Design the thumb-side cover of a motorised hand's frame. It closes a belt drive and supports two shafts and two axles. Depths run outward from the joint face; positions are (y, z) from the middle of the frame's foot, which is 42 mm from palm to back.

- Belt, 3 mm wide, centred at depth 2.35. Pulley flanges: radius 8.2 at (−5.8, 24.2) and 3.7 at (8.6, 9.5). The pulleys reach depth 4.45.
- Large pulley's shaft: bearing 5 × 2.5, depth 6.8 to 9.3.
- Pinion shaft: bush 7 × 9.5 at (9.55, 28.6), from depth 0, 0.9 kN; outside it a 9.8 mm end washer.
- Finger axle, 5 mm, at (11.5, 42.5), with a circlip outside. The finger swings up to depth 6.8.
- Thumb axle, 5 mm, at (−31, 37.5), enters 2 mm and takes an M3 countersunk screw from outside. The thumb's hub is greased through a hole beside it, at (−31.7, 32.2), which an M1.6 screw closes.
- Frame: 2 mm dowels at (−5.2, 4) and (16.3, 26.1), standing out 3 mm; M2.5 screws at (14.2, 20.5), (−16.6, 14.5) and (−11, 6).
- A soft skin lies over the outside.
- 1,000 a year.

Two shafts and two axles end in this cover, so its bores must line up with the frame's. I mill it from 6061 plate, inside and outline first, then the outside. Its dowel holes are 2.02 mm, so it slides onto the dowels and comes off again for service.

The cover is 11.8 mm thick. The pinion's bush has its full 9.5 mm of seat, and the remaining 2.3 mm is a recess for the end washer. The belt room has radii of 8.8 and 4.6 mm, at least 0.6 mm clear of the pulley flanges. The small bearing goes in from outside, under a recess for a cap.

Above the belt the inside is cut back to depth 7.0, which leaves the finger 0.2 mm. The thumb's ear is 4.8 mm thick.

The outer face leans in toward thumb and wrist, so that no corner presses into the skin. Pockets beside the belt save mass.

The model, in build123d:

```python
"""Side housing. Closes the belt's room and carries both digits' ears on the thumb's side.

The joint face lies at x = -18.2, and depth runs from it toward -x. The foot lies at z = 56.5; y is the brief's.
"""

import math
from build123d import *

LEAD = 0.3
SEAT = 0.004
PITCH = {1.6: 0.35, 2: 0.4, 2.5: 0.45, 3: 0.5, 6: 0.75, 9: 0.75, 16: 0.5, 35: 0.75}
RUN_OUT = 2  # pitches of core hole under a blind thread
CSK = 2.24  # ISO 10642 head over thread diameter
FOOT_Z = 56.5


def polar(radius, angle, centre=(0, 0)):
    return centre[0] + radius * math.cos(math.radians(angle)), centre[1] + radius * math.sin(math.radians(angle))


SECTOR_GEAR, SECTOR_PINION = (0.5, 42, -0.6, 25, 1), (0.5, 14, 0.6, 25, 0.8)  # module, teeth, shift, pressure angle, addendum; here they only set the distances between the axes
CLUTCH_GEAR, CARRIER_PINION = (0.5, 52, -0.4, 25, 1), (0.5, 12, 0.4, 25, 0.8)
BELT_SPAN = 20.52


def centres(a, b):
    return a[0] * (a[1] + b[1]) / 2


FINGER_AXIS, THUMB_AXIS = (11.5, 99), (-31, 94)
PINION_WAY, REDUCER_WAY, MOTOR_WAY = 262, 196.2, -45.5  # each axis as seen from the one before
PINION_AXIS = polar(centres(SECTOR_GEAR, SECTOR_PINION), PINION_WAY, FINGER_AXIS)
REDUCER_AXIS = polar(centres(CLUTCH_GEAR, CARRIER_PINION), REDUCER_WAY, PINION_AXIS)
MOTOR_AXIS = polar(BELT_SPAN, MOTOR_WAY, REDUCER_AXIS)
MID_X, HUB_W, FINGER_W = -12, 12, 7
FINGER_X = [MID_X + side * (HUB_W + FINGER_W) / 2 for side in (-1, 1)]
SIDE_X = -30
THUMB_EAR_X = -23
SPLIT_X = -18.2
WEB_X = -1.3
FINGER_GAP = (FINGER_X[0] - FINGER_W / 2 - 0.2, FINGER_X[1] + FINGER_W / 2 + 0.2)
SIDE_CREASE, SIDE_BEVEL = -6, 19  # the side housing's face leans in toward the thumb from this y
SIDE_KNEE, SIDE_TAPER = 75, 20  # and toward the wrist from this z
SIDE_FACET, SIDE_FACET_TILT = (25.5, 215), 22  # the corner between the two, by radius and angle at the foot
HOUSING_SCREWS = [(14.2, 77), (-16.6, 71), (-11, 62.5)]
HOUSING_DOWELS = [(-5.2, 60.5), (16.3, 82.6)]
DOWEL_SLIP_D, DOWEL_SLIP_DEPTH = 2.02, 3.6  # the cover slides onto the frame's dowels
AXLE_D = 5
BUSH_D = 7
RECESS_D = 10.5
RECESS_X = -27.7
THUMB_AXLE_X = (-20.2, WEB_X)
EAR_SCREW = (-31.7, 88.7)  # closes the grease hole to the thumb's hub
CAP_SPAN, CAP_WAY, CAP_R, CAP_X = 6, 255, 3.6, -27.5
CAP_SCREW = polar(CAP_SPAN, CAP_WAY, REDUCER_AXIS)
BELT_FLOOR = -23
SIDE_POCKETS = {  # for lightness, beside the belt: each floor, and the centres of its corners
    BELT_FLOOR: [(-8, 68.2), (1, 61.6), (8, 61.6), (1.5, 71), (-10.5, 71.5)], -27: [(1.5, 73), (8.5, 73), (8, 76.5), (1.5, 79)],
    -25: [(-8, 68.2), (8.5, 68.2), (8.5, 73), (1.5, 73)], -26.5: [(-8, 87.3), (0.5, 87.3)]}
BEARINGS = {"Sun": (2, 5, 2.5), "Carrier": (8, 12, 3.5), "Cover": (5, 13, 4)}
CUT = Mode.SUBTRACT
WAYS = {"x": Vector(1, 0, 0), "y": Vector(0, 1, 0), "z": Vector(0, 0, 1)}


def plane(axis, level):
    """The sketch plane across an axis: (y, z) across x, (x, z) across y, (x, y) across z."""
    return {"x": Plane.YZ.offset(level), "y": Plane.XZ.offset(-level), "z": Plane.XY.offset(level)}[axis]


def closed(spans):
    """The face inside arcs (three points) and sharp corners (one point), joined by straight lines."""
    arcs = [Edge.make_three_point_arc(*s) for s in spans if len(s) == 3]
    return Face(Wire(arcs + [Edge.make_line(a[-1], b[0]) for a, b in zip(spans, spans[1:] + spans[:1])]))


def rounded(*corners):
    """A polygon of corners (u, v) or (u, v, radius)."""
    points, spans = [Vector(c[:2]) for c in corners], []
    for k, (corner, p) in enumerate(zip(corners, points)):
        radius = corner[2] if len(corner) > 2 else 0
        a, b = (points[k - 1] - p).normalized(), (points[(k + 1) % len(points)] - p).normalized()
        half = math.acos(a.dot(b)) / 2
        leg, rise = radius / math.tan(half), radius / math.sin(half) - radius
        spans.append([p + a * leg, p + (a + b).normalized() * rise, p + b * leg] if radius else [p])
    return closed(spans)


def wrapped(*circles):
    """The outline of a band laid anticlockwise round circles (u, v, radius); a negative radius lies outside it."""
    normals = [math.degrees(math.atan2(b[1] - a[1], b[0] - a[0]) - math.acos((a[2] - b[2]) / math.dist(a[:2], b[:2])))
               for a, b in zip(circles, circles[1:] + circles[:1])]
    spans = []
    for k, (*centre, radius) in enumerate(circles):
        sweep = (normals[k] - normals[k - 1]) % math.copysign(360, radius)
        spans.append([polar(radius, normals[k - 1] + sweep * f, centre) for f in ((0, 0.5, 1) if radius else (0,))])
    return closed(spans)


def window(u0, u1, v0, v1, radius=0):
    return rounded((u0, v0, radius), (u1, v0, radius), (u1, v1, radius), (u0, v1, radius))


def slab(axis, outline, start, end, mode=Mode.ADD):
    """Extrudes an outline between two stations."""
    extrude(plane(axis, start) * outline, amount=end - start, dir=WAYS[axis], mode=mode)


def holes(axis, places, d, mouth, floor, lead=0.0):
    """Holes along an axis, with a chamfer or countersink of that depth at the mouth."""
    for place in places:
        at = Plane(plane(axis, mouth).from_local_coords(place), z_dir=WAYS[axis] * (floor - mouth))
        add([Solid.make_cylinder(d / 2, abs(floor - mouth), at)] + ([Solid.make_cone(d / 2 + lead, d / 2, lead, at)] if lead else []), mode=CUT)


def tapped(axis, places, d, mouth, floor):
    """Blind threads with their core holes."""
    holes(axis, places, d - PITCH[d], mouth, floor + math.copysign(RUN_OUT * PITCH[d], floor - mouth))
    holes(axis, places, d, mouth, floor)


def countersunk(axis, places, d, mouth, floor):
    """Clearance holes for ISO 10642 screws."""
    holes(axis, places, d + 0.2, mouth, floor, (CSK * d - d - 0.2) / 2)


bevel_end = SIDE_CREASE - (THUMB_EAR_X - SIDE_X) / math.tan(math.radians(SIDE_BEVEL))
with BuildPart() as part:
    slab("x", wrapped((-14.4, FOOT_Z, 0), (13, FOOT_Z, 0), (10.8, 82.5, 8), (*FINGER_AXIS, 6.8), (-17, 117, -20), (*THUMB_AXIS, 5)), SIDE_X, SPLIT_X)
    chamfer(part.edges().group_by(Axis.X)[0], 1)
    slab("z", rounded((SIDE_X, SIDE_CREASE), (SIDE_X, -40), (THUMB_EAR_X, -40), (THUMB_EAR_X, bevel_end)), FOOT_Z, 110, CUT)
    slab("y", rounded((SIDE_X, SIDE_KNEE), (SIDE_X, SIDE_KNEE - 20), (SIDE_X + 20 * math.tan(math.radians(SIDE_TAPER)), SIDE_KNEE - 20)), -40, 30, CUT)
    split(bisect_by=Plane((*polar(*SIDE_FACET), FOOT_Z), z_dir=(*polar(1, SIDE_FACET[1]), -math.tan(math.radians(SIDE_FACET_TILT)))), keep=Keep.BOTTOM)
    slab("x", wrapped((*REDUCER_AXIS, 8.8), (*MOTOR_AXIS, 4.6)), BELT_FLOOR, SPLIT_X, CUT)
    slab("x", rounded((25, 91.5), (25, 110), (-23, 110), (-23, 83, 2.6), (-17.5, 83, 2.6), (-15, 91.5, 6)), BELT_FLOOR, SPLIT_X, CUT)
    slab("x", window(-16, 25, 91.5, 115, 3), FINGER_GAP[0], BELT_FLOOR, CUT)
    for floor, corners in SIDE_POCKETS.items():
        slab("x", wrapped(*((*p, 2.7) for p in corners)), floor, SPLIT_X, CUT)
    holes("x", [FINGER_AXIS, PINION_AXIS], RECESS_D, SIDE_X, RECESS_X)
    holes("x", [FINGER_AXIS], AXLE_D, RECESS_X, SPLIT_X, LEAD)
    holes("x", [PINION_AXIS], BUSH_D, SPLIT_X, SIDE_X, LEAD)
    holes("x", [THUMB_AXIS], AXLE_D, SPLIT_X, THUMB_AXLE_X[0], LEAD)
    countersunk("x", [THUMB_AXIS], 3, THUMB_EAR_X, SPLIT_X)
    holes("x", [EAR_SCREW], 1.6, THUMB_EAR_X, SPLIT_X)
    slab("x", wrapped((*REDUCER_AXIS, CAP_R + 0.3), (*CAP_SCREW, CAP_R + 0.3)), SIDE_X, CAP_X, CUT)
    holes("x", [REDUCER_AXIS], BEARINGS["Sun"][1] - SEAT, CAP_X, CAP_X + BEARINGS["Sun"][2], LEAD)
    holes("x", [REDUCER_AXIS], 4.2, CAP_X, SPLIT_X)
    holes("x", [CAP_SCREW], 2, CAP_X, BELT_FLOOR)
    holes("x", HOUSING_DOWELS, DOWEL_SLIP_D, SPLIT_X, SPLIT_X - DOWEL_SLIP_DEPTH, LEAD)
    tapped("x", HOUSING_SCREWS, 2.5, SPLIT_X, SPLIT_X - 4.8)

result = part.part
```
